- Cover for the terminal box on a motor's side. An electrician removes it with a screwdriver to wire the motor or change its voltage.
- Datum: the plane of the box's rim, 94 mm from the shaft's axis; depths run outward.
- Box rim: bare metal, 78 x 75 mm outside with 6 mm corners, opening 72 x 69 mm, narrower at the cable entries.
- Screws: four M4 x 16 pan heads, 8 mm across and 3.1 mm high, on 68 x 65 mm. The box's threads are 9 mm deep.
- Gasket: 1.5 mm rubber, 76.2 x 73.2 mm outside, to be squeezed by 20%.
- Inside, the terminal studs end 0.5 mm below the datum; cables need room above them.
- The lid must be earthed through the box, with no wire of its own.
- Nothing may lie more than 125 mm from the shaft's axis.
- Splashes of coolant, IP55; knocks from tools.
- Quantity: 10,000 a year.

The lid must squeeze the gasket evenly and be earthed without a wire. I die cast it in A380, with the screw holes formed in the die so that nothing needs drilling.

A recess 1.2 mm deep holds the 1.5 mm gasket, which gives the 20%. Round it a bare lip lands on the outer 0.8 mm of the box's rim. That contact stops the squeeze and earths the lid.

The lid is 12 mm high with a 2.5 mm top, so the cables have 10 mm above the studs. Its face lies 94 + 12 = 106 mm from the shaft's axis, and its side edges reach about 112 mm.

The corners are sunk to 9 mm, which puts the pan heads almost flush and out of the way of knocks. An M4 x 16 then enters the box by 7 mm, short of the end of its 9 mm thread. About 3 mm of metal stays between each sunk corner and the inside. At 79 x 76 mm the lid overhangs the box by 0.5 mm a side.

The model, in FreeCAD:

```python
"""Box lid."""

from math import radians, tan

import FreeCAD as App
import Part
from FreeCAD import Vector

CLEAR = {4: 4.5, 5: 5.5, 6: 6.6}
CORE_DRAFT = 3
WALL = 3
BOX_W = 78
BOX_H = 75
BOX_R = 6
LID_H, LID_SEAT, LID_WALL, LID_INSET, LID_LAND = 12, 9, 2.5, 5, 0.8
LID_SCREWS = [(x * (BOX_W / 2 - LID_INSET), y * (BOX_H / 2 - LID_INSET))
              for x, y in ((1, 1), (-1, 1), (-1, -1), (1, -1))]
BOX_GAP = 1.2


def arc(x, y, z, radius, start):
    """A quarter circle about (x, y, z), counterclockwise from the start angle."""
    return Part.makeCircle(radius, Vector(x, y, z), Vector(0, 0, 1), start, start + 90)


def rounded_rectangle(width, height, radius, z):
    """A centred rectangle with round corners."""
    x, y = width / 2, height / 2
    a, b = x - radius, y - radius
    edges = [
        Part.makeLine(Vector(x, -b, z), Vector(x, b, z)),
        arc(a, b, z, radius, 0),
        Part.makeLine(Vector(a, y, z), Vector(-a, y, z)),
        arc(-a, b, z, radius, 90),
        Part.makeLine(Vector(-x, b, z), Vector(-x, -b, z)),
        arc(-a, -b, z, radius, 180),
        Part.makeLine(Vector(-a, -y, z), Vector(a, -y, z)),
        arc(a, -b, z, radius, 270),
    ]
    return Part.Wire(Part.sortEdges(edges)[0])


def rounded_block(width, height, radius, depth, taper):
    """A rounded rectangle on z = 0, drawn out to z = depth and narrowing on the way."""
    inset = abs(depth) * tan(radians(taper))
    return Part.makeLoft([
        rounded_rectangle(width, height, radius, 0),
        rounded_rectangle(width - 2 * inset, height - 2 * inset, radius - inset, depth),
    ], True, True)


def boss(d, height, draft):
    """A drafted round boss on z = 0, d across at its tip."""
    return Part.makeCone(d / 2 + height * radians(draft), d / 2, height)


def box_mouth(corner, inset, z):
    """The inside of the terminal box, less the bosses of the lid's screws."""
    blend = 2
    x, y = BOX_W / 2 - WALL, BOX_H / 2 - WALL
    # the screws stand one blend radius in from both walls, so every arc is a quarter circle
    a, b = x - blend - corner, y - blend - corner
    edges = [
        Part.makeLine(Vector(x - inset, -b, z), Vector(x - inset, b, z)),
        Part.makeLine(Vector(a, y - inset, z), Vector(-a, y - inset, z)),
        Part.makeLine(Vector(-x + inset, b, z), Vector(-x + inset, -b, z)),
        Part.makeLine(Vector(-a, -y + inset, z), Vector(a, -y + inset, z)),
    ]
    # centres of the blends, measured from the screws
    reach = corner + blend
    edges = []
    for i, (sx, sy) in enumerate(LID_SCREWS):
        start = 90 * i
        step_x = -reach if sx > 0 else reach
        step_y = -reach if sy > 0 else reach
        edges += [
            arc(sx, sy + step_y, z, blend - inset, start),
            arc(sx, sy, z, corner + inset, (start + 180) % 360),
            arc(sx + step_x, sy, z, blend - inset, start),
        ]
    a = LID_SCREWS[0][0] - reach
    b = LID_SCREWS[0][1] - reach
    for side in (1, -1):
        edges += [
            Part.makeLine(Vector(side * (x - inset), -b, z), Vector(side * (x - inset), b, z)),
            Part.makeLine(Vector(-a, side * (y - inset), z), Vector(a, side * (y - inset), z)),
        ]
    return Part.Wire(Part.sortEdges(edges)[0])


lid = rounded_block(BOX_W + 1, BOX_H + 1, BOX_R + 0.5, LID_H, 2)
lid = lid.makeFillet(2.5, [e for e in lid.Edges if e.CenterOfMass.z > LID_H - 0.01])

depth = LID_H - LID_WALL
core = Part.makeLoft([
    box_mouth(LID_INSET + 2.5, 0, 0),
    box_mouth(LID_INSET + 2.5, depth * tan(radians(4)), depth),
], True, True)
core = core.makeFillet(0.8, [e for e in core.Edges if e.CenterOfMass.z > depth - 0.01])
lid = lid.cut(core)

# room for the gasket; the bare lip round it seats on the box's bare rim, which limits the squeeze and earths the lid
lid = lid.cut(rounded_block(BOX_W - 2 * LID_LAND, BOX_H - 2 * LID_LAND, BOX_R - LID_LAND, BOX_GAP, 4))

for x, y in LID_SCREWS:
    lid = lid.cut(boss(CLEAR[4] - 0.3, LID_H, CORE_DRAFT).translated(Vector(x, y, 0)))

# the screws' heads sit in sunk corners
seat = rounded_block(4 * LID_INSET, 4 * LID_INSET, LID_INSET, LID_SEAT - LID_H, 5)
for x in (-BOX_W / 2, BOX_W / 2):
    for y in (-BOX_H / 2, BOX_H / 2):
        lid = lid.cut(seat.translated(Vector(x, y, LID_H)))

result = lid
Part.show(result)
```
